Behind the front plate of a syringe pump, a motor turns a valve through a coupling. Design the piece that holds this motor in line with the valve. Datum: valve axis on the plate's back face; x right, y back, z up, in mm.

- It is fixed to the plate by M3 screws at x = ±25.5, z = ±12.5.
- The motor is a NEMA 17 with a 22 mm pilot. Its flange lies at y = 36.5, and its screws come from the front. It weighs 0.48 kg, is 71 mm long, and turns with up to 0.6 N m.
- A coupling 16 mm across turns on the axis, from y = 4.5 to 26.5. It takes up 0.4 mm out of line at most.
- Two cover halves bear on x = ±29, each with an M3 screw at y = 18.5, z = 0.
- Dry, enclosed air with little heat.
- Quantity: 800 a year.

The valve tolerates only a little misalignment, so the motor's seat and the feet on the plate should come from one piece. I mill a U-shaped bracket from a block of 6061-T6. A bent sheet would be cheaper, but with a foot on each leg for the plate's screws it has four bends, and their angles would add to the error.

The web is 6 mm thick, with a 22.1 mm bore for the pilot. The legs are 7 mm thick, which gives the M3 threads in their front ends enough metal, and lets the cover's screws be tapped straight through the sides. Between the legs 44 mm stay free for the coupling and the heads of the motor's screws.

The motor's weight acts about 72 mm behind the plate: 4.7 × 72 = 340 N mm. On screws 25 mm apart in height this is 14 N for the upper pair.

The piece is as high as the motor, 42.3 mm, and stays bare, since it is out of sight and dry.

The model, in build123d:

```python
"""Valve mount. The brief's datum lies at (0, 281.5, 511.5) here; the axes point the same way."""

import math
from build123d import *

UP, DOWN, LEFT, RIGHT, FORE, AFT = (Vector(v) for v in ((0, 0, 1), (0, 0, -1), (-1, 0, 0), (1, 0, 0), (0, -1, 0), (0, 1, 0)))
CUT = Mode.SUBTRACT
SIDES = (-1, 1)
PITCH = {3: 0.5, 4: 0.7, 5: 0.8, 6: 1, 8: 1.25, 16: 1, 4.83: 0.794, 6.35: 0.907}  # M16 is fine, 4.83 is 10-32 UNF, 6.35 is 1/4-28 UNF
CORE = {3: 2.5, 4: 3.3, 5: 4.2, 6: 5, 8: 6.8, 16: 15, 4.83: 4.1, 6.35: 5.5}  # tap drills
CLEAR = {3: 3.4, 4: 4.5, 5: 5.5}
NEMA = {14: (35.2, 26), 17: (42.3, 31)}  # flange, square of the screws
PILOT = 22.1  # bore for a motor's 22 mm pilot
FACE_Y = 277.5
FACE_T = 4
FRAME_HALF = 29
FACE_SCREW_X = 25.5
FRAME_Y = FACE_Y + FACE_T
VALVE_Z = 511.5
VALVE_MOUNT_Y, VALVE_MOUNT_GAP = (312, 318), 44
FACE_SCREWS_Z, SHELL_SCREWS = (312, 421, 499, 524), [(311, 312), (300, VALVE_Z)]


def level(z):
    return Plane.XY.offset(z)


def facing(point, way, across=None):
    """A place whose own z points that way."""
    way = Vector(way).normalized()
    return Location(Plane(Vector(point), x_dir=across or (AFT if abs(way.X) > 0.99 else RIGHT - way * way.X), z_dir=way))


def grid(middle, pitch):
    """The four corners of a square or oblong pattern."""
    a, b = pitch if isinstance(pitch, tuple) else (pitch, pitch)
    return [(middle[0] + s * a / 2, middle[1] + t * b / 2) for s in SIDES for t in SIDES]


def on_upright(points, y):
    return [Vector(x, y, z) for x, z in points]


def on_side(points, x):
    return [Vector(x, y, z) for y, z in points]


def tan(degrees):
    return math.tan(math.radians(degrees))


def cornered(points):
    """A face through points (a, b) or (a, b, corner radius)."""
    face = Face(Wire.make_polygon([p[:2] for p in points]))
    for p in points:
        if len(p) > 2 and p[2]:
            face = face.fillet_2d(p[2], [face.vertices().sort_by_distance(p[:2])[0]])
    return face


def outline(points, mode=Mode.ADD):
    add(cornered(points), mode=mode)


def posts(points, way, d, length, draft=0, mode=Mode.ADD):
    """Round posts from these points that way; with draft they widen as they go."""
    low = Align.CENTER, Align.CENTER, Align.MIN
    with Locations(*[facing(p, way) for p in points]):
        if draft:
            Cone(d / 2, d / 2 + length * tan(draft), length, align=low, mode=mode)
        else:
            Cylinder(d / 2, length, align=low, mode=mode)


def holes(points, way, d, depth, draft=0):
    posts(points, way, d, depth, -draft, CUT)


def tapped(points, way, size, depth, through=False):
    """Threads at their major diameter; a blind one is drilled three pitches deeper."""
    holes(points, way, size, depth)
    if not through:
        holes(points, way, CORE[size], depth + round(3 * PITCH[size], 1))


def lead_in(points, way, d, size=0.4):
    """A chamfer at the mouth of each hole."""
    posts(points, way, d + 2 * size, size, -45, CUT)


def bored(points, way, d, depth, through=True):
    """A reamed seat with a lead-in at each mouth."""
    holes(points, way, d, depth)
    lead_in(points, way, d)
    if through:
        lead_in([Vector(p) + way * depth for p in points], -way, d)


(web, back), half, leg = VALVE_MOUNT_Y, NEMA[17][0] / 2, VALVE_MOUNT_GAP / 2
with BuildPart() as mount:
    with BuildSketch(level(VALVE_Z - half)):
        outline([(-FRAME_HALF, FRAME_Y), (-leg, FRAME_Y), (-leg, web), (leg, web), (leg, FRAME_Y), (FRAME_HALF, FRAME_Y), (FRAME_HALF, back), (-FRAME_HALF, back)])
    extrude(amount=2 * half)
    bored([(0, back, VALVE_Z)], FORE, PILOT, back - web)
    holes(on_upright(grid((0, VALVE_Z), NEMA[17][1]), back), FORE, CLEAR[3], back - web)
    for s in SIDES:
        tapped(on_upright([(s * FACE_SCREW_X, z) for z in FACE_SCREWS_Z[2:]], FRAME_Y), AFT, 3, 7)
        tapped(on_side(SHELL_SCREWS[1:], s * FRAME_HALF), LEFT * s, 3, FRAME_HALF - leg, True)

result = mount.part
```
